Guests see the bottoms of a serving robot's shelves, so the metal frame inside needs a cover from below: 4,000 a year. Measure from the middle of the frame's lower face. The frame is 8 mm thick, with two 40 mm rails 50 mm either side of the middle and 24 mm cross arms at 100 mm spacing. A plastic tray lies on top and carries 10 kg of dishes. The tray's rim hangs round the frame as a rounded oval, 481 x 411 mm inside, and ends 3 mm below it. The frame has M3 threads at 150 mm to the sides and 100 mm front and back. Four support tongues, 20 mm wide, reach under the frame from front and rear to 184 mm from the middle. The tray's thin floor, 2.5 mm of ABS, could use some backing between the arms.

Three millimetres lie between frame and rim edge, so the cover is a flat ABS plate of 2.5 mm, set just inside the rim with about 0.5 mm of gap. It is moulded, because ribs on its upper face then cost nothing extra.

Those ribs stand 50 and 150 mm from the middle, between and beyond the cross arms, and rise to 0.1 mm under the tray's floor. A heavy dish that bends the floor there lands on them. They are interrupted at the rails.

The ribs back the floor only as well as the plate under them is held. On the frame's four threads alone it would hang on screws 200 mm apart from front to rear, while the floor, just as thick, spans 76 mm between the arms. Taken as simply held strips, the plate would give by 50² x 150² / (3 x 200) = 93,750 parts under a rib where the floor gives by 76³ / 48 = 9,150, so the ribs would take only about a tenth of the load. Two more M3 screws therefore go into the middle arm, 150 mm to the sides. They halve the span to 100 mm; the plate then gives by 100³ / 48 = 20,800 parts, and the ribs outside the rails, 50 mm from the middle, take about 30%. The short ribs between the rails, over 120 mm from any screw, and those 150 mm from the middle, on the plate's free ends, take less. The frame has no threads for these two screws yet: its designer is asked for two M3 threads through the middle arm, 150 mm to either side.

Six countersunk M3 screws hold it. Their holes are 4 mm, since they lie up to 360 mm apart and a moulding's shrinkage scatters over that length. That frees the shanks only: a countersunk head still seats on its cone, and stands proud by as much as its hole is off. The plate lies 0.5 mm above the rim's edge, which hides as much. Notches 21 mm wide at front and rear let the support tongues bear on the frame itself, so no plastic is squeezed between them.

The model, in FreeCAD:

```python
"""Shelf underside, as it hangs. The origin is the middle of the shelf's top, 12 mm above the frame's lower face; y runs to the rear."""

import math
import FreeCAD as App
import Part
from FreeCAD import Vector

THIN_WALL = 2.5
WIDE_CLEAR = {3: 4, 4: 5}  # for screws far apart on a moulding, whose shrinkage scatters
Z = Vector(0, 0, 1)
SIDES = FRONT, REAR = -1, 1
FACE_Y = {FRONT: -205, REAR: 217}  # where the robot's front and rear columns face the shelf
PAD_T = 1.5
UPRIGHT_X = 50
POCKET_DEPTH = 4.5
FRAME_Y = {end: FACE_Y[end] + end * (POCKET_DEPTH + THIN_WALL) for end in SIDES}
SHELF = (243, 208)
SHELF_FULLNESS = 3
SHELF_Y = 6
SHELF_FLOOR = -PAD_T - THIN_WALL
BAR = (20, 8)
LEDGE_REACH = 34
UNDER_SCREWS = (300, 200)
UNDER_Z = SHELF_FLOOR - BAR[1]


def grid(size, at=(0, 0)):
    """The four corners of a hole pattern."""
    return [(at[0] + sx * size[0] / 2, at[1] + sy * size[1] / 2) for sx in SIDES for sy in SIDES]


def bow(half, tip, fullness, z, count=24):
    """Half an oval from (half, 0) over (0, tip) to (-half, 0). Fullness 2 is an ellipse, 8 nearly square."""
    points = []
    for k in range(count + 1):
        turn = math.pi * k / count
        c, s = math.cos(turn), abs(math.sin(turn))
        r = (abs(c) ** fullness + s ** fullness) ** (-1 / fullness)
        points.append(Vector(half * c * r, tip * s * r, z))
    return points


def spline(points):
    curve = Part.BSplineCurve()
    curve.interpolate(Points=points, Parameters=[float(k) for k in range(len(points))])
    return curve.toShape()


def shelf_ring(inset, z):
    a, b = SHELF[0] - inset, SHELF[1] - inset
    return Part.Wire([spline(bow(a, b, SHELF_FULLNESS, z)), spline(bow(a, -b, SHELF_FULLNESS, z)[::-1])])


def rectangle(x, y, z):
    (x0, x1), (y0, y1) = x, y
    return Part.makePolygon([Vector(x0, y0, z), Vector(x1, y0, z), Vector(x1, y1, z), Vector(x0, y1, z), Vector(x0, y0, z)])


def slab(x, y, z):
    (x0, x1), (y0, y1), (z0, z1) = sorted(x), sorted(y), sorted(z)
    return Part.makeBox(x1 - x0, y1 - y0, z1 - z0, Vector(x0, y0, z0))


def countersunk(at, size, holes):
    """The seat of an ISO 10642 screw, with its clearance hole."""
    depth = 0.5 + (2.24 * size - holes[size]) / 2
    seat = Part.makeCone(1.12 * size + 0.5, holes[size] / 2, depth, at - Z * 0.5, Z)
    return seat.fuse(Part.makeCylinder(holes[size] / 2, 6, at, Z))


plate = Part.Face(shelf_ring(THIN_WALL + 0.6, UNDER_Z - THIN_WALL)).extrude(Z * THIN_WALL)

ribs = []
for y in (-150, -50, 50, 150):  # ribs that back the tray
    for x0, x1 in ((-26, -8), (8, 26), (74, 200 - abs(y) / 5), (abs(y) / 5 - 200, -74)):
        wires = [
            rectangle((x0 + less / 2, x1 - less / 2), (y - (1.5 - less) / 2, y + (1.5 - less) / 2), z)
            for z, less in ((UNDER_Z, 0), (SHELF_FLOOR - 0.1, 0.25))
        ]
        ribs.append(Part.makeLoft(wires, True, True))
skin = plate.multiFuse(ribs)

under_screws = grid(UNDER_SCREWS) + [(s * UNDER_SCREWS[0] / 2, 0) for s in SIDES]  # the middle two halve the plate's span under the ribs
for x, y in under_screws:
    skin = skin.cut(countersunk(Vector(x, y, UNDER_Z - THIN_WALL), 3, WIDE_CLEAR))

tongue = SHELF_Y - FRAME_Y[FRONT] - LEDGE_REACH - 0.5
for s in SIDES:
    for end in SIDES:
        skin = skin.cut(slab((s * UPRIGHT_X - 10.5, s * UPRIGHT_X + 10.5), (end * tongue, end * 220), (-20, 0)))

result = skin
Part.show(result)
```
